This bolt clamps a swivelling hose fitting to a valve's side and carries its oil inside. Datum: the valve's side face, depths counted inward.

- Fitting: 5 mm high, eye 3.3 mm, between two washers 0.5 mm thick when tight and 5.2 mm outside. Its 1.5 mm outlet may face any way round the bolt.
- Port: M3 x 0.5, threaded 3.8 mm deep. A 1.5 mm passage leaves it sideways, centred 3.7 mm in, and must stay open.
- Oil: 20 bar, 0.5 litres a minute.
- Tightening torque 0.25 N·m.
- A 50 N sideways knock on the outer end must not break it.
- Damp and oil; the product needs two, so 2,000 a year.

Length comes first. The bolt spans 6 mm of fitting and washers, then has one diameter of thread, 3 mm, and stops where the side passage begins. It is 9 mm under the head.

A 1.4 mm bore runs up from the tip to a 1.3 mm cross hole at the middle of the fitting's eye. A 2.6 mm waist there lets oil flow round the bolt, so the hole need not line up with the outlet.

The cross hole leaves only 2.0 mm² of steel. Tightening pulls with about 250 ÷ (0.2 x 3) = 420 N, or about 205 MPa before twist. That calls for 42CrMo4, turned from hexagon bar bought at 30 HRC, then nickel plated.

The knock tips the joint with 50 x 7.7 = 385 N·mm. The clamped fitting resists with 420 x 2.5 = 1,050 N·mm, so the bolt is not left to bend alone.

The head is a 5 mm hexagon, 1.7 mm high, with a screwdriver slot.

The model, in build123d:

```python
"""Banjo bolt. Hollow M3 bolt with a waist and a slotted hexagon head. z = 0 is under the head."""

from math import radians, tan
from build123d import *

M3 = 3
DRILL_POINT = 118
HEX_AF = 5
THREAD_CHAMFER = 0.35
WASHER_SET = 0.5
BANJO_SIDE = 5
BOLT_HEAD_H, BOLT_HEAD_D, BOLT_CROWN_D = 1.7, 5.6, 4.6
BOLT_SLOT, BOLT_SLOT_DEPTH = 1, 0.8
BOLT_L = BANJO_SIDE + 2 * WASHER_SET + M3                               # one diameter of thread in the block
WAIST_FROM, WAIST_TO, BOLT_WAIST_D = 1.3, 4.7, 2.6                      # under the head
BOLT_BORE, BOLT_CROSS_D, BOLT_BORE_DEPTH = 1.4, 1.3, 6.8
BOLT_CROSS_Z = WASHER_SET + BANJO_SIDE / 2
BOLT_CROWN = (BOLT_HEAD_D - BOLT_CROWN_D) / 2
UNDER = (Align.CENTER, Align.CENTER, Align.MAX)


def point_length(d):
    """How far a drill's point reaches past its full diameter."""
    return d / 2 / tan(radians(DRILL_POINT / 2))


def turned(profile):
    """A body of revolution about z from (radius, z) corners."""
    with BuildPart() as body:
        with BuildSketch(Plane.XZ) as section:
            with BuildLine():
                Polyline(*profile, close=True)
            make_face()
        revolve(section.sketch, Axis.Z)
    return body.part


step = (M3 - BOLT_WAIST_D) / 2
with BuildPart() as bolt:
    add(turned([(0, -BOLT_L), (M3 / 2 - THREAD_CHAMFER, -BOLT_L), (M3 / 2, THREAD_CHAMFER - BOLT_L),
                (M3 / 2, -WAIST_TO - step), (BOLT_WAIST_D / 2, -WAIST_TO), (BOLT_WAIST_D / 2, -WAIST_FROM), (M3 / 2, step - WAIST_FROM),
                (M3 / 2, 0), (BOLT_HEAD_D / 2, 0), (BOLT_HEAD_D / 2, BOLT_HEAD_H - BOLT_CROWN), (BOLT_CROWN_D / 2, BOLT_HEAD_H), (0, BOLT_HEAD_H)]))
    with BuildSketch() as hexagon:
        RegularPolygon(HEX_AF / 2, 6, major_radius=False)
    extrude(hexagon.sketch, BOLT_L, both=True, mode=Mode.INTERSECT)
    bore_end = BOLT_BORE_DEPTH - BOLT_L
    add(turned([(0, -BOLT_L), (BOLT_BORE / 2, -BOLT_L), (BOLT_BORE / 2, bore_end), (0, bore_end + point_length(BOLT_BORE))]), mode=Mode.SUBTRACT)
    with Locations(Plane.XZ.shift_origin((0, 0, -BOLT_CROSS_Z))):
        Hole(BOLT_CROSS_D / 2)
    with Locations((0, 0, BOLT_HEAD_H)):
        Box(BOLT_SLOT, 2 * HEX_AF, BOLT_SLOT_DEPTH, align=UNDER, mode=Mode.SUBTRACT)

result = bolt.part
```
